When a robot tool crashes, something has to stop the sensor's hub before its flexing beams yield. Four of these do it, each lying on a radius of the sensor; all distances are from its axis.

The fixed pad has a 4 H7 bore from 22 to 32.5 mm. In line with it, the hub has a 4 H7 bore that starts at 19 and ends at 15.5 mm. Under full rated load the hub moves 0.055 mm at this place, in any direction across the bore, and must still be free. It should be caught as soon as possible after that.

In a 2,000 N crash along the sensor's axis each one takes about 170 N; in one from the side, level with the hub and along two of them, the other two take about 580 N each. Nothing may stand out beyond 32.5 mm, and it must never work loose. The room is dry. We need 4,000 a year.

The job is a stop with 0.06 mm of room all round: 0.055 mm for the rated movement, and almost nothing more. That calls for a stepped round pin, held tight in the pad and free in the hub.

It is 420 stainless, turned from drawn bar and hardened so that knocks do not dent it. Nose and shank are then ground in one holding, because any offset between them would use up the gap on one side.

The shank is 4.018 mm, a press fit in the 4 H7 bore. The nose is 3.88 mm. At 16 mm long, the pin reaches 2.5 mm into the hub and stops 1 mm short of where the bore ends. Even with the 580 N at the nose's very end, 5.5 mm from the pad, it bends to only 556 MPa, under half of what the hardened steel bears before it yields. A 0.3 mm chamfer leads it into the bore.

The outer end is flush with the pad's round outside only at its middle. It is flat, so its edges stand out to 32.56 mm, 0.06 mm too far. Before the pin is made, its shank must be shortened by 0.1 mm, to 15.9 mm over all; the model below doesn't have this change yet and is still 16 mm long.

The part in build123d (millimetres):

```python
"""Overload pin. z = 0 is the nose's end, 16.5 mm from the sensor's axis; z points outward along the radius."""

from build123d import *

LEAD_IN = 0.3  # chamfer of the nose, and length of the taper up to the shank
BODY_D = 65
PAD_FACE = 22  # axis to the pads' inner faces
STOP_BORE = 4  # H7, through pad and hub in one pass of the reamer
STOP_GRIP = 0.018  # interference in the pad
STOP_GAP = 0.06  # room round the nose in the hub; all six rated loads together use 0.055 of it
STOP_TIP = 16.5  # radius of the nose's end
STOP_TAIL = BODY_D / 2  # flush at the middle of the flat end
STOP_L = STOP_TAIL - STOP_TIP
STOP_NOSE_L = PAD_FACE - STOP_TIP

nose, shank = STOP_BORE / 2 - STOP_GAP, (STOP_BORE + STOP_GRIP) / 2
with BuildPart() as pin:
    with BuildSketch(Plane.XZ):
        Polygon((0, 0), (nose - LEAD_IN, 0), (nose, LEAD_IN), (nose, STOP_NOSE_L), (shank, STOP_NOSE_L + LEAD_IN), (shank, STOP_L), (0, STOP_L), align=None)
    revolve(axis=Axis.Z)

result = pin.part
```
